- Seals a reed block against its board in an accordion, so that each reed chamber gets air only from its own port.
- Two per instrument, 4,000 a year, under two blocks of different width. One piece should suit both.
- Datum: the middle of the block's foot.
- Both blocks are 152 mm long; one is 24 mm wide and the other 20 mm.
- Ports in board and block: two rows of six slots, 12 x 6 mm, long side along the block. Pitch 20 mm, rows 4.5 mm either side of the centre line.
- Two 3 mm screws pull the block down, 66 mm either side of the middle.
- Air pressure up to 3 kPa, both ways.
- The wood is routed, not ground, and moves a little with damp.
- The block may be taken off and refitted.

Routed wood never meets quite flat, and two screws at the ends can't force it to. The seal has to give, and it must survive being taken apart, so I choose leather 1 mm thick. It gives about 0.2 mm under the screws.

The ports leave only 3 mm between their rows, and that web keeps the two chambers of a button apart. It is still wide enough to cut with a steel-rule die, which makes the whole outline, the 12 slots and the two 3.2 mm screw holes in one stroke.

The width is the compromise between the blocks. At 22 mm the gasket overhangs the narrow one by 1 mm a side and stops 1 mm short of the wide one's edges. Outside the ports the narrow block still presses on 2.5 mm of leather and the wide one on 3.5 mm. One die serves both.

CAD program (FreeCAD, mm):

```python
"""Bass gasket."""

import FreeCAD as App
import Part
from FreeCAD import Vector

BASS_PITCH = 20
BASS_COUNT = 6
BLOCK_W = 20
BLOCK_END = 26
BLOCK_SCREW = 16
SPLIT = 3
GASKET_T = 1
PORT_L = 12
PORT_W = 6
PORT_Y = (SPLIT + PORT_W) / 2
CLEAR = 3.2


def spaced(count, pitch, middle=0):
    return [middle + (i - (count - 1) / 2) * pitch for i in range(count)]


def ports(count, pitch, x=0, y=0):
    return [(at, y + s * PORT_Y) for at in spaced(count, pitch, x) for s in (-1, 1)]


def block_screws(count, pitch, x=0, y=0):
    return [(at, y) for at in spaced(2, (count - 1) * pitch + 2 * BLOCK_SCREW, x)]


def slot(x, y, length, width, height):
    r = width / 2
    a = length / 2 - r
    wire = Part.Wire([
        Part.LineSegment(Vector(x - a, y - r, 0), Vector(x + a, y - r, 0)).toShape(),
        Part.Arc(Vector(x + a, y - r, 0), Vector(x + a + r, y, 0), Vector(x + a, y + r, 0)).toShape(),
        Part.LineSegment(Vector(x + a, y + r, 0), Vector(x - a, y + r, 0)).toShape(),
        Part.Arc(Vector(x - a, y + r, 0), Vector(x - a - r, y, 0), Vector(x - a, y - r, 0)).toShape(),
    ])
    return Part.Face(wire).extrude(Vector(0, 0, height))


count = BASS_COUNT
pitch = BASS_PITCH

length = (count - 1) * pitch + 2 * BLOCK_END
width = BLOCK_W + 2

gasket = Part.makeBox(length, width, GASKET_T, Vector(-length / 2, -width / 2, 0))
cutters = [slot(x, y, PORT_L, PORT_W, GASKET_T) for x, y in ports(count, pitch)]
cutters += [
    Part.makeCylinder(CLEAR / 2, GASKET_T, Vector(x, y, 0))
    for x, y in block_screws(count, pitch)
]

result = gasket.cut(cutters)
Part.show(result)
```
